The round plastic covers of a service robot need firm screw points on the horizontal plates of its frame. Design one block that serves all twelve places on each robot; output is 200 robots a year, so 2,400 blocks.

Measure from an M4 threaded hole in the plate. The cover's inner face is 22 mm outward, and its M4 screw enters square to that face, 8 mm above the plate. Inner radii range from 202 to 211 mm, and the walls lean inward toward the top by 0.6 to 1.2 degrees. The covers are formed, so their position varies by about half a millimetre. Cover screws are undone at every service.

Loads are the cover's weight and an occasional pull or knock by hand. Eight blocks are screwed to plates from above; four are screwed from below to hanging 8 mm M4 standoffs, whose ends are 4 mm above the datum.

With 2,400 identical blocks a year, a small mould pays. I use ABS, parted at the face that sits on the plate, with one slide for the curved face and the cover's screw hole in it.

A 4 mm foot, 20 mm wide, is flat on both faces, so it can be screwed down to a plate or up to a standoff. Its 5.2 mm hole lets the block shift about 0.6 mm around an M4 screw to meet a formed cover. The outer pad is 24 mm wide and 16 mm high, curved to 204 mm radius and leaning 0.8 degrees. Both values lie within the range of covers, so one block fits all.

Repeated service would wear a thread cut in ABS, so a 10 mm deep tapered hole takes a heat-set M4 insert. The boss around it is 10 mm wide and runs back toward the foot, which braces the pad against a pull. A pocket from below thins the plastic under the boss. Upright faces have 1 degree of draft, which takes up to 0.7 mm off these widths. The mould's pull leans 0.8 degrees from square to the foot, parallel to the curved face, which therefore has none, so the slide must form all of it.

CAD program (CadQuery, mm):

```python
"""Shell block."""

import math

import cadquery as cq

WALL = 3  # formed covers
SHIELD_R = 204
BLOCK_W = 24
BLOCK_H = 16
BLOCK_REACH = 22
BLOCK_LEAN = 0.8
DRAFT = 1
BOSS_D = 10
FOOT_T = 4
CLEAR = {3: 3.4, 4: 4.5, 5: 5.5, 6: 6.6}  # ISO 273 medium


def block(w, l, z0, z1, point=(0, 0), r=0, plane="XY", taper=0):
    """A pad (or pocket) of w by l with corner radius r."""
    sketch = cq.Sketch().rect(w, l)
    if r:
        sketch = sketch.vertices().fillet(r)
    return (
        cq.Workplane(plane)
        .workplane(offset=z0)
        .center(*point)
        .placeSketch(sketch)
        .extrude(z1 - z0, taper=taper)
    )


def insert_hole(position, normal, depth=10):
    """Tapered, for an M4 heat-set insert."""
    cone = cq.Solid.makeCone(2.42, 2.42 - 0.0095 * depth, depth, position, -normal)
    return cq.Workplane(obj=cone)


def fixing_block(position, lean, radius, height):
    """A foot that is screwed to a plate, and a curved pad with a boss that a cover is screwed to."""
    reach = position.x
    a = math.radians(lean)
    normal = cq.Vector(math.cos(a), 0, math.sin(a))
    up = cq.Vector(-math.sin(a), 0, math.cos(a))
    pull = cq.Plane(origin=position, xDir=normal, normal=up)
    foot = cq.Plane(origin=(0, 0, FOOT_T / 2), xDir=normal, normal=up)

    part = block(reach + 16, BLOCK_W - 4, -12, 12, (reach / 2, 0), 5, foot, DRAFT)
    part = part.intersect(
        cq.Workplane("XY").box(200, 200, FOOT_T, centered=(True, True, False))
    )
    part = part.union(block(2 * WALL, BLOCK_W, -12, 12, plane=pull, taper=DRAFT))
    part = part.union(block(25, BOSS_D, -12, BOSS_D / 2, r=2, plane=pull, taper=DRAFT))
    part = part.intersect(
        cq.Workplane(pull).center(-radius, 0).circle(radius).extrude(20, both=True)
    )
    part = part.intersect(
        cq.Workplane("XY").box(200, 200, height, centered=(True, True, False))
    )
    part = part.cut(block(7, 5, -12, -BOSS_D / 2, (-6.5, 0), 1, pull, DRAFT))
    part = part.cut(
        cq.Workplane(foot).circle((CLEAR[4] + 0.7) / 2).extrude(6, both=True)
    )
    return part.cut(insert_hole(position, normal))


result = fixing_block(
    cq.Vector(BLOCK_REACH, 0, BLOCK_H / 2), BLOCK_LEAN, SHIELD_R, BLOCK_H
)
```
